- Gives a small robot car its grip on vinyl, wood and short carpet.
- Datum: the wheel's middle plane.
- Rim, ABS: barrel of 25 mm radius; on each side a rib of 26.2 mm radius from 9.2 to 10.3 mm, then a lip of 26.5 mm radius from 11.7 to 13 mm. The tyre must stay on without glue and come off by hand.
- Rolling radius: 33.5 mm, which sets the car's height.
- Screw heads stand 14.2 mm from the datum on the inner side.
- Load: usually 4.7 N, at most 7 N. The motor can push with 3.3 N at the tread.
- Two to a car, 20,000 cars a year.

To pass on 3.3 N under 4.7 N, the tread needs a friction of 0.7. Hard plastic won't give that, so the tyre is pressed from natural rubber.

It is hollow, with a 1.8 mm carcass open toward the rim, and so it yields a little under a light car. The tread's blocks stand 0.8 mm high in a zigzag, six in each of 30 pitches. The crown curves up to 33.5 mm in the middle.

Each bead is 1.4 mm wide and fills the groove between the rim's rib and lip. Its bore has a radius of 24.2 mm, so the barrel stretches it by about 3%, which holds it without glue. The sidewalls are recessed for the lips, which then lie flush. At 26 mm the tyre is as wide as the rim and passes the screw heads with 1.2 mm to spare.

CAD program (CadQuery, mm):

```python
"""Tyre."""

import cadquery as cq

AXLE_Z = 33.5
WHEEL_W = 26
RIM_FACE = WHEEL_W / 2
LIP_R = 26.5
LIP_T = 1.3
BARREL_R = 25
BEAD_W = 1.4
TYRE_R, SHOULDER_R, SIDEWALL_R = AXLE_Z, 32.5, 30
SHOULDER_Z = 9.5
TREAD_DEPTH = 0.8
CARCASS, BEAD_STRETCH = 1.8, 0.8
TREAD_PITCHES, TREAD_START, BLOCK_L = 30, 1.5, 4.8
TREAD_ROWS = [(0.5, 3.3, 0.4, 1.2), (4.2, 7.4, 1.2, 0.4), (8.4, 12, 0, 0)]  # from and to across, and the stagger at each


def tyre_body(under, side, bore):
    """The crowned outline, so far under the tread, between the sidewalls at +-side, turned about the axle."""
    shoulder, edge = (SHOULDER_R - under, SHOULDER_Z - 0.4 * under), (SIDEWALL_R - 0.6 * under, side)
    top = (TYRE_R - under, 0)
    crown = cq.Edge.makeThreePointArc(cq.Vector(shoulder[0], -shoulder[1]), cq.Vector(*top), cq.Vector(*shoulder))
    flank = cq.Edge.makeTangentArc(cq.Vector(*shoulder), crown.tangentAt(1), cq.Vector(*edge)).positionAt(0.5)
    return (
        cq.Workplane("XZ")
        .moveTo(edge[0], -side)
        .threePointArc((flank.x, -flank.y), (shoulder[0], -shoulder[1]))
        .threePointArc(top, shoulder)
        .threePointArc((flank.x, flank.y), edge)
        .lineTo(bore, side)
        .lineTo(bore, -side)
        .close()
        .revolve(360, (0, 0, 0), (0, 1, 0))
    )


def tyre_room():
    """The air inside the tyre, open to the rim."""
    return tyre_body(TREAD_DEPTH + CARCASS, RIM_FACE - LIP_T - BEAD_W, 0)


# one pitch of the tread: six blocks in a zigzag
blocks = cq.Workplane("YZ", origin=(LIP_R, 0, 0))
for start, end, first, last in TREAD_ROWS:
    block = [(first - BLOCK_L / 2, start), (first + BLOCK_L / 2, start), (last + BLOCK_L / 2, end), (last - BLOCK_L / 2, end)]
    for s in (1, -1):
        blocks = blocks.polyline([(s * y, s * z) for y, z in block]).close()
blocks = (
    blocks.extrude(TYRE_R)
    .intersect(tyre_body(0, RIM_FACE, SIDEWALL_R - 1))
    .cut(tyre_body(TREAD_DEPTH + 0.4, RIM_FACE - 0.4, BARREL_R))
)

tread = cq.Workplane("XY")
for i in range(TREAD_PITCHES):
    tread = tread.add(blocks.rotate((0, 0, 0), (0, 0, 1), TREAD_START + i * 360 / TREAD_PITCHES))

tyre = tyre_body(TREAD_DEPTH, RIM_FACE, BARREL_R - BEAD_STRETCH).cut(tyre_room())
for z in (-RIM_FACE, RIM_FACE):  # the rim's lips lie flush in the sidewalls
    tyre = tyre.cut(cq.Workplane("XY", origin=(0, 0, z - LIP_T)).circle(LIP_R - 0.04).extrude(2 * LIP_T))

result = tyre.union(tread)
```
